This piece joins a hand lever to the bolt that locks a welding column's slew. The bolt's plain round head is 36 mm across and 58 mm tall; the lever has an M20 stud 24 mm long and points straight at the bolt's axis. A hand pulls with 100 N, 250 mm from that axis. The thread's start is random and the lock wears, so the lever must be resettable to any angle with a key that comes in from the lever's side, through a slot 140 mm wide. During assembly a plate is lowered over the piece: its opening reaches 60 mm from the bolt's axis on the lever's side, 30 mm opposite, and 48 and 34 mm to the sides, with the lever's direction turned 15° toward the 34 mm side. Thirty are needed a year.

Any angle on a plain round head means a friction clamp, so the hub is a slit block with a 36.05 mm bore. The hand gives 100 N x 0.25 m = 25 N m. An M8 pinch screw at 15 kN holds at least 2 x 0.12 x 15,000 x 0.018 = 65 N m, even without counting its leverage.

The screw lies 28 mm from the bore's axis, parallel to the lever, with its head sunk 22 mm into the lever's face, where the key arrives. The 3 mm slit separates its clearance hole from its thread.

The face stands 44 mm from the axis, which leaves 26 mm of M20 thread for the lever's 24 mm stud. The back is only 27 mm away and rounded at 20 and 24 mm, because a square corner there would catch in the opening's 30 mm side.

C45 suits the threads. The block is milled from 30 mm thickness, bored, slit and blackened.

CAD program (CadQuery, mm):

```python
"""Lock hub. It clamps the bolt's head at any angle. A key through the lever's slot slackens it, to time the lever and to take up wear."""

import cadquery as cq

CLEAR = {3: 3.4, 4: 4.5, 5: 5.5, 6: 6.6, 8: 9, 10: 11, 12: 13.5, 16: 18}
SINK = {5: 10, 6: 11, 8: 15, 10: 18, 12: 20}
LOCK_HEAD_D = 36
LOCK_HUB_FACE, LOCK_HUB_R, LOCK_HUB_EAR, LOCK_HUB_T, LOCK_SLIT, PINCH_V, PINCH_SINK = 44, 27, 40, 30, 3, 28, 22

face, back, ear = LOCK_HUB_FACE, -LOCK_HUB_R, LOCK_HUB_EAR
lock_hub_outline = [(face, -16, 3), (face, ear, 3), (-14, ear, 3), (back, 14, 20), (back, back, 24), (12, back, 20)]

hub = (
    cq.Workplane("XY")
    .polyline([(x, y) for x, y, radius in lock_hub_outline])
    .close()
    .extrude(LOCK_HUB_T / 2, both=True)
)
for x, y, radius in lock_hub_outline:
    hub = hub.edges(cq.selectors.NearestToPointSelector((x, y, 0))).fillet(radius)

bore = cq.Workplane("XY").circle((LOCK_HEAD_D + 0.05) / 2).extrude(LOCK_HUB_T / 2, both=True)
slit = cq.Workplane("XY").box(LOCK_SLIT, ear, LOCK_HUB_T, centered=(True, False, True))
front = cq.Workplane("YZ", origin=(face, 0, 0))

result = (
    hub.cut(bore)
    .cut(slit)
    .copyWorkplane(front)
    .circle(20 / 2)
    .cutBlind(-face)
    .copyWorkplane(front)
    .pushPoints([(PINCH_V, 0)])
    .cboreHole(CLEAR[8], SINK[8], PINCH_SINK, depth=face)
    .copyWorkplane(cq.Workplane("YZ"))
    .pushPoints([(PINCH_V, 0)])
    .hole(8, depth=LOCK_HUB_R)
)
```
